A small platform is held down on its ball by a spring and a wire link. The link needs something under the platform to hang from.
- Datum: a point on the flat underside of a platform lug, midway between two M2 threads that are 10 mm apart; x points outward.
- The lug is 15 mm wide and ends 3 mm outward of the datum.
- A round ball seat, 4.45 mm across, sticks 1.4 mm down from the lug. Its centre is 3.5 mm inward.
- The link is 0.5 mm wire. It must hang 1.5 mm below the lug, straight under the datum, and be free to swing.
- Pull: 1.6 N all the time, 12 N if somebody lifts the platform.
- The screws have 3.8 mm heads. Room below is scarce, since a carriage moves there.
- 240 a year.

A bent sheet part fits best: flat under the lug, with one tab hanging down. I use 0.5 stainless 304, laser-cut, with the tab formed down and its eye drilled afterwards.

The flat part has two eyes, 3.8 wide like the screw heads. A straight strip between them would run into the ball seat, whose edge is 1.3 inward of the screws' line. So the middle is cut away, and a bridge passes outside it, 1.2 to 2.7 outward. The tab starts from this bridge and bends back, which puts it exactly on the screws' line, 1.0 from the seat.

The bend radius is 0.5, equal to the sheet. The tab is only 2.8 deep and tapers from 2.8 to 1.8, to save room below. Its 0.9 eye lets the 0.5 wire swing.

The bridge is the weakest place. At 12 N each side of it is twisted by 12 x 1.95/2 = 11.7 N·mm, about 117 MPa of shear. That is close to yield in annealed sheet, so a hard pull is to be tested; in service it is about 16 MPa.

CAD program (CadQuery, mm):

```python
"""Hook plate."""

import math
import cadquery as cq

CLEARANCE = {1.6: 1.8, 2: 2.2, 3: 3.4, 6: 6.6}
HOOK_SCREW_Y = 5
HOOK_T = 0.5
HOOK_BEND_R = 0.5
HOOK_EYE_D, HOOK_BRIDGE_X, HOOK_BRIDGE_W, HOOK_WINDOW_W, HOOK_WINDOW_X = 3.8, 2.7, 8.6, 4.8, 1.2
TAB_W, TAB_TIP_W, TAB_DROP, TAB_HOLE_D, TAB_HOLE_DROP = 2.8, 1.8, 2.8, 0.9, 1.5
HOOK_BEND_X = HOOK_T / 2 + HOOK_BEND_R


def hook_outline():
    """The part of the hook plate that lies under the lug, with the root of its tab."""
    base = cq.Workplane("XY", origin=(0, 0, -HOOK_T))
    bridge = (
        base.box(HOOK_BRIDGE_X, HOOK_BRIDGE_W, HOOK_T, centered=(False, True, False))
        .edges("|Z")
        .fillet(1)
    )
    window = base.center(HOOK_WINDOW_X - HOOK_EYE_D, 0).box(
        HOOK_EYE_D, HOOK_WINDOW_W, HOOK_T, centered=(False, True, False)
    )
    root = base.center(HOOK_BEND_X, 0).box(HOOK_WINDOW_X, TAB_W, HOOK_T, centered=(False, True, False))
    return (
        cq.Workplane("XY", origin=(0, 0, -HOOK_T))
        .slot2D(2 * HOOK_SCREW_Y + HOOK_EYE_D, HOOK_EYE_D, 90)
        .extrude(HOOK_T)
        .union(bridge)
        .cut(window)
        .union(root)
        .pushPoints([(0, -HOOK_SCREW_Y), (0, HOOK_SCREW_Y)])
        .circle(CLEARANCE[2] / 2)
        .cutBlind(HOOK_T)
    )


knee = -HOOK_T - HOOK_BEND_R
outer_r = HOOK_BEND_R + HOOK_T
c = math.sqrt(0.5)

bend = (
    cq.Workplane("XZ")
    .moveTo(HOOK_BEND_X, knee + outer_r)
    .threePointArc((HOOK_BEND_X - outer_r * c, knee + outer_r * c), (HOOK_BEND_X - outer_r, knee))
    .lineTo(HOOK_BEND_X - HOOK_BEND_R, knee)
    .threePointArc(
        (HOOK_BEND_X - HOOK_BEND_R * c, knee + HOOK_BEND_R * c), (HOOK_BEND_X, knee + HOOK_BEND_R)
    )
    .close()
    .extrude(TAB_W / 2, both=True)
)

tab = (
    cq.Workplane("YZ")
    .polyline([(-TAB_W / 2, knee), (-TAB_TIP_W / 2, -TAB_DROP), (TAB_TIP_W / 2, -TAB_DROP), (TAB_W / 2, knee)])
    .close()
    .moveTo(0, -TAB_HOLE_DROP)
    .circle(TAB_HOLE_D / 2)
    .extrude(HOOK_T / 2, both=True)
)

result = hook_outline().union(bend).union(tab)
```
